- Job: one of two side members that join the front and rear castings of a spraying drone's frame. It also shelters a cable loom 11 mm thick.
- Datum: middle of the length and height, on the outer face. Sizes are along, inward, up.
- The castings' tongues lie on faces 32 mm above and below the datum. At each end and face they have M4 clearance holes 70 and 103 mm along, 7 and 17 mm inward, and a 6 mm pin 86 mm along, 13 mm inward.
- A battery guide on top takes M4 screws at ±48, 12 inward.
- A tank bracket on the outer face takes M5 bolts at ±45, 14 down.
- Two cable ties are needed at ±72.
- Nothing may reach past ±112 mm.
- Load: 127 N m of bending in the upright plane, which can reverse.
- Outdoors, with farm chemicals. 6,000 a year.

Two flat faces 64 mm apart, an outer wall and room for a loom describe a channel that opens inward. The section is constant, so it is extruded in 6063-T6, sawn to 220 mm, then drilled and tapped in a jig. Anodising guards it against chemicals.

The flanges are 6 mm thick so that M4 threads hold directly in them, without nuts inside the channel. The web only joins them and carries the tank bolts, so 3 mm is enough. With flanges 23 mm wide the section modulus is about 8,400 mm³, and 127 N m gives 15 MPa.

At each end the bending becomes a pull of about 2 kN in one flange and an equal push in the other (127 N m over 64 mm). Screws in clearance holes could slip under that, so a 6 mm pin hole in each flange end takes the shear. Pairs of 4.5 mm holes in the web pass the cable ties.

CAD program (OpenSCAD, mm):

```openscad
/* Side rail. x runs along it and z up, both from its middle; y runs outward from the drone's centreline, so the datum on the outer face is at y = 103. The yokes are the frame's castings. */

$fn = 96;
eps = 0.1;

FRAME_Z = 452;  // parting of the yokes, over the ground
YOKE_H = 35;
YOKE_WALL = 3;
YOKE_ROOM = YOKE_H - YOKE_WALL;
RAIL_X = 110;
RAIL_IN = 80;
RAIL_OUT = 103;
RAIL_WEB = 3;
RAIL_FLANGE = 6;
RAIL_PIN = [86, 90];
RAIL_PIN_D = 6;
RAIL_SCREWS = [for (x = [70, 103], y = [86, 96]) [x, y]];
RAIL_SCREW_D = 4;
TIE_X = 72;  // cable ties through the rail's web
TIE_Z = 5;
TIE_D = 4.5;
GUIDE_SCREW = [48, 91];
GUIDE_SCREW_D = 4;
HANGER_SCREW_X = 45;
HANGER_SCREW_D = 5.5;
HANGER_BOLT_Z = 438;

// An outline from its +y half.
function both_y(half) = concat(half, [for (i = [len(half) - 1 : -1 : 0]) [half[i][0], -half[i][1]]]);

RAIL_SECTION = both_y([
    [RAIL_OUT, YOKE_ROOM - 1],
    [RAIL_OUT - 1, YOKE_ROOM],
    [RAIL_IN, YOKE_ROOM],
    [RAIL_IN, YOKE_ROOM - RAIL_FLANGE],
    [RAIL_OUT - RAIL_WEB - 1, YOKE_ROOM - RAIL_FLANGE],
    [RAIL_OUT - RAIL_WEB, YOKE_ROOM - RAIL_FLANGE - 1]
]);

// A hole through both flanges.
module flanges_hole(at, d) {
    translate([at[0], at[1], 0])
        cylinder(d = d, h = 2 * (YOKE_ROOM + eps), center = true);
}

// A hole through the top flange only.
module top_hole(at, d) {
    translate([at[0], at[1], YOKE_ROOM - RAIL_FLANGE - eps])
        cylinder(d = d, h = RAIL_FLANGE + 2 * eps);
}

module web_hole(x, z, d) {
    translate([x, RAIL_OUT + eps, z])
        rotate([90, 0, 0])
            cylinder(d = d, h = RAIL_WEB + 2 * eps);
}

module rail_holes() {
    for (sx = [-1, 1]) {
        for (at = RAIL_SCREWS)
            flanges_hole([sx * at[0], at[1]], RAIL_SCREW_D);
        flanges_hole([sx * RAIL_PIN[0], RAIL_PIN[1]], RAIL_PIN_D);
        top_hole([sx * GUIDE_SCREW[0], GUIDE_SCREW[1]], GUIDE_SCREW_D);
        web_hole(sx * HANGER_SCREW_X, HANGER_BOLT_Z - FRAME_Z, HANGER_SCREW_D);
        for (sz = [-1, 1])
            web_hole(sx * TIE_X, sz * TIE_Z, TIE_D);
    }
}

// a channel, open inward, in which the rear harnesses run
module rail() {
    difference() {
        rotate([90, 0, 90])
            linear_extrude(height = 2 * RAIL_X, center = true)
                polygon(RAIL_SECTION);
        rail_holes();
    }
}

rail();
```
